This pin is the hinge between a boom and the head that carries slabs of up to 485 kg.

Measured from the middle of the hinge: the boom ends in a boss 101 mm long with a lined bush, 25 mm bore and 25 mm long, pressed into each end. The head has two cheeks, 12 mm thick, whose inner faces stand 51 mm either side of the middle; they are bored 25 H7.

At the tilt cylinder's relief pressure, links and load together put up to 66 kN on the hinge, half at each cheek. The head swings through 143 degrees, slowly, some dozens of times a day. The pin must stay in place endwise without pinching the cheeks, and a workshop must be able to take it out from either side with spanners. Dust, splashed water. 60 a year.

Each cheek pulls 33 kN on the pin, 19 mm outside the middle of its bush. That is 627 Nm over 1525 mm³, or 410 MPa of bending. Quenched and tempered 42CrMo4 yields at about 750 MPa in this size, which leaves room for shock. The bushes see 33,000 / (25 x 25) = 53 MPa.

The pin is turned from bar and ground to 25 f7, which is 24.959 to 24.980 mm over its plating, a running fit in the lined bushes and the cheeks. The program draws it at 24.95 mm. Zinc plating keeps rust off the ends.

It is 126.5 mm long, half a millimetre more than the 126 mm over the cheeks. Washers bolted to its ends therefore clamp on the pin and leave the cheeks free. Both ends are tapped M10, 24 mm deep, so that either washer can come off and the pin can be driven out to either side. Chamfers of 1 mm help it past the bush edges.

The part in build123d (millimetres):

```python
"""Tilt pin."""

import math
from build123d import *

PIN_D, PIVOT_D = 25, 35
PIN_FIT, PIN_FLOAT = 0.05, 0.5  # f7 pin in an H7 bore; end play between the washers
PITCH = {3: 0.5, 4: 0.7, 5: 0.8, 6: 1, 8: 1.25, 10: 1.5, 12: 1.75, 16: 2, 24: 3}
POST_T = 12
POST_IN = 45
POST_OUT = POST_IN + POST_T
OUTER_W = 120
INNER_W = 100
EAR_T = 12
LINK_T = 12
CHEEK_IN = INNER_W / 2 + 1
LINK_IN = CHEEK_IN + LINK_T + 1
ROCKER_IN = LINK_IN + LINK_T + 1
YOKE_IN = 42
YOKE_T = 10
YOKE_OUT = YOKE_IN + YOKE_T
BOTH = (1, -1)


def aim(at, z, x=None):
    return Location(Plane(at, x_dir=x, z_dir=z))


def outline(*points, datum=(0, 0)):
    """A polygon through (x, y); a third number rounds that corner."""
    spots = [Vector(p[0] - datum[0], p[1] - datum[1]) for p in points]
    with BuildSketch() as sketch:
        with BuildLine():
            Polyline(*spots, close=True)
        make_face()
        for point, spot in zip(points, spots):
            if len(point) > 2:
                fillet(sketch.vertices().sort_by_distance(spot)[0], point[2])
    return sketch.sketch


def turn(*points, mode=Mode.ADD):
    """Revolves the half section (radius, z) about Z."""
    revolve(Plane.XZ * outline(*points), Axis.Z, mode=mode)


def sleeve(d, bore, z0, z1, edge=0.5, lead=0.5):
    """A turned ring or bar with chamfered ends."""
    r, b = d / 2, bore / 2
    inside = [(b + lead, z1), (b, z1 - lead), (b, z0 + lead), (b + lead, z0)] if bore and lead else [(b, z1), (b, z0)]
    turn((r - edge, z0), (r, z0 + edge), (r, z1 - edge), (r - edge, z1), *inside)


def blind_thread(d, at, way, depth):
    """A tapped hole with its core drilled three pitches deeper."""
    core, end = (d - PITCH[d]) / 2, depth + 3 * PITCH[d]
    section = Plane.XZ * outline((0, 0), (d / 2, 0), (d / 2, depth), (core, depth), (core, end), (0, end + core * math.tan(math.radians(31))))
    revolve(aim(at, way) * section, Axis(at, way), mode=Mode.SUBTRACT)


PINS = {
    "Boom pin": (PIVOT_D, OUTER_W + 2 * EAR_T, 12),
    "Lift foot pin": (PIN_D, 2 * POST_OUT, 10),
    "Cylinder pin": (PIN_D, INNER_W, 10),
    "Telescope pin": (PIN_D, OUTER_W, 10),
    "Tilt pin": (PIN_D, 2 * (CHEEK_IN + LINK_T), 10),
    "Link pin": (PIN_D, 2 * (LINK_IN + LINK_T), 10),
    "Rocker pin": (PIN_D, 2 * (ROCKER_IN + LINK_T), 10),
    "Kingpin": (PIN_D, 2 * YOKE_OUT, 10),
}


def pin(d, grip, thread):
    half = (grip + PIN_FLOAT) / 2
    with BuildPart() as p:
        sleeve(d - PIN_FIT, 0, -half, half, 1)
        for s in BOTH:
            blind_thread(thread, (0, 0, s * half), (0, 0, -s), 2 * thread + 4)
    return p.part


result = pin(*PINS['Tilt pin'])
```
